Design the bracket plate by which a machine's welded column base stands on a levelling foot.

- The base has upright walls of 10 mm steel plate, flush with a bottom plate that lies 55 to 65 mm above the floor. The bracket plate sticks out level from there, its underside 50 mm above the floor.
- The levelling foot has an M20 stud that ends 95 mm above the floor, and a round pad 100 mm across and 18 mm high. It is turned to set the height, then locked from above by a thin nut 30 mm across flats and 10 mm high.
- Two upright ribs, 10 mm thick, will brace the plate to the wall from above.
- Each base stands on four feet and carries up to 14 kN. On an uneven floor two feet may take it all: 7 kN each.
- Dry workshop floor with chips.
- 240 a year.

Welding to the base suggests S235 plate, cut by laser, then drilled and tapped in a jig so that the threads stand square.

At 20 mm the plate gives the M20 stud one diameter of thread. Plate and lock nut end 80 mm above the floor, below the stud's 95 mm.

The stud sits 42 mm from the wall. That leaves about 25 mm between nut and wall for a spanner, yet keeps the lever short. The plate ends at 75 mm, with 23 mm of steel beyond the thread.

The width is 130 mm, so the two ribs can stand 90 mm apart and leave the nut free. Even without them the root is safe: 7,000 N x 42 mm / (130 x 20² / 6) = 34 MPa.

CAD program (build123d, mm):

```python
"""Outrigger foot: the bracket plate on the column base.

The wall's face is x = 0; z = 0 is the plate's underside, 50 mm above the floor.
"""

from build123d import *

FOOT_PLATE = (150, 130, 20)
SHORT_FOOT = 75
SHORT_STUD = 42
X, Y, Z = Vector(1, 0, 0), Vector(0, 1, 0), Vector(0, 0, 1)
LOW = (Align.CENTER, Align.CENTER, Align.MIN)


def at(x=0, y=0, z=0, up=Z, along=None):
    """The place whose z axis points up and whose x axis points along."""
    return Plane((x, y, z), along or (Y if abs(up.X) > 0.9 else X), up).location


def drill(d, points, depth, into=Z):
    with Locations(*[at(*p, into) for p in points]):
        Cylinder(d / 2, depth, align=LOW, mode=Mode.SUBTRACT)


def slab(size, r=0, x=0, y=0, z=0, mode=Mode.ADD):
    """A plate that lies on z, with corners of radius r."""
    with BuildSketch(Plane.XY.offset(z)) as outline:
        with Locations((x, y)):
            RectangleRounded(size[0], size[1], r) if r else Rectangle(size[0], size[1])
    extrude(outline.sketch, amount=size[2], mode=mode)


length = SHORT_FOOT
stud = SHORT_STUD

with BuildPart() as piece:
    slab((length, *FOOT_PLATE[1:]), x=length / 2)
    drill(20, [(stud, 0, 0)], FOOT_PLATE[2])

result = piece.part
```
